- Lower half of a hollow float ball for a pool cleaner; it must stay watertight at 3 m depth.
- Datum: the ball's centre, on the joint plane between the halves.
- The upper half is a PP shell, 59 mm outside with a 2 mm wall. Inside its rim is a step of 28.5 mm radius, 3.1 mm deep. The two are joined for good.
- An arm enters from below on the centre line. Its stem is 14 mm in diameter, narrows 0.6° per side and is 14 mm long, with a bead of 14.5 mm diameter 10 mm up. A channel 7.2 mm wide at its floor, open along one side and at the tip, cores the stem; it lets the bead spring in and the air out. The stem's shoulder, 17 mm across, lies 28 mm below the centre.
- The ball is pushed on the stem by hand force and must stay on.
- Handling load: 15 N at the ball's centre, from any side.
- Yearly need: 50,000. Chlorinated water, sun.

A tight joint to a PP shell calls for the same plastic and a weld, so this half is moulded in PP, in a grade stabilised against sunlight and chlorine. Its rim carries a lip 2.5 mm high. The lip's upper part is a pilot that centres the halves; its foot is 0.3 mm larger in radius than the other half's step, and that bite melts under ultrasound all round.

The wall is 2 mm. At 3 m the stress is 0.03 × 29.5 / (2 × 2) = 0.2 MPa, so moulding and handling set the thickness, not depth.

The stem's socket is blind, 15 mm deep with a 2 mm end, so the snap joint never has to seal. Its taper matches the stem, and a groove 10 mm in takes the bead. A sideways 15 N gives 15 × 28 = 420 N mm at the mouth, carried by a sleeve about 2 mm thick, or 1.7 mm at the groove. The ball is cut flat at the mouth, 18.6 mm across, to sit on the 17 mm shoulder.

The part in OpenSCAD (millimetres):

```openscad
// Float bottom. Lower half of the ball, round its centre, with a blind socket for the arm's stem.

$fn = 180;
eps = 0.01;

stem_d = 14;
stem_l = 14;
stem_taper = 0.6;
bead_z = 10;  // the stem's bead snaps into a groove of the ball's socket
bead_h = 0.35;
ball_d = 59;
ball_wall = 2;  // two halves, welded by ultrasound under a cupped horn
ball_lap = 2.5;
weld_bite = 0.3;  // shear joint: the lip's step melts into the upper half
weld_depth = 1.2;
ball_z = 28;  // from the stem's shoulder to the ball's centre

r = ball_d / 2;
socket = stem_l + 1;

function stem_r(z) = stem_d / 2 - z * tan(stem_taper);

module shell_profile() {
    intersection() {
        difference() {
            circle(r);
            circle(r - ball_wall);
        }
        translate([0, -ball_z]) square([r, ball_z]);
    }
}

module boss_profile() {
    polygon([
        [0, 0],
        [stem_d / 2 + ball_wall + 0.2, 0],
        [stem_d / 2 + ball_wall - 0.2, socket + ball_wall],
        [0, socket + ball_wall]
    ]);
}

module socket_profile() {
    polygon([
        [0, -eps],
        [stem_d / 2 + 0.6, -eps],
        [stem_d / 2 + 0.6, 0],
        [stem_r(1.2), 1.2],
        [stem_r(bead_z), bead_z - 0.2],
        [stem_r(bead_z) + bead_h, bead_z + 0.1],
        [stem_r(bead_z) + bead_h, bead_z + 1.3],
        [stem_r(socket) - 0.2, socket],
        [0, socket]
    ]);
}

// welding lip: a pilot, and the step that melts
module lip_profile() {
    polygon([
        [r - ball_wall, 0],
        [r - 1 + weld_bite, 0],
        [r - 1.02 + weld_bite, weld_depth - weld_bite],
        [r - 1.1, weld_depth],
        [r - 1.2, ball_lap],
        [r - ball_wall + 0.1, ball_lap]
    ]);
}

rotate_extrude() {
    difference() {
        union() {
            shell_profile();
            translate([0, -ball_z]) boss_profile();
        }
        translate([0, -ball_z]) socket_profile();
    }
    lip_profile();
}
```
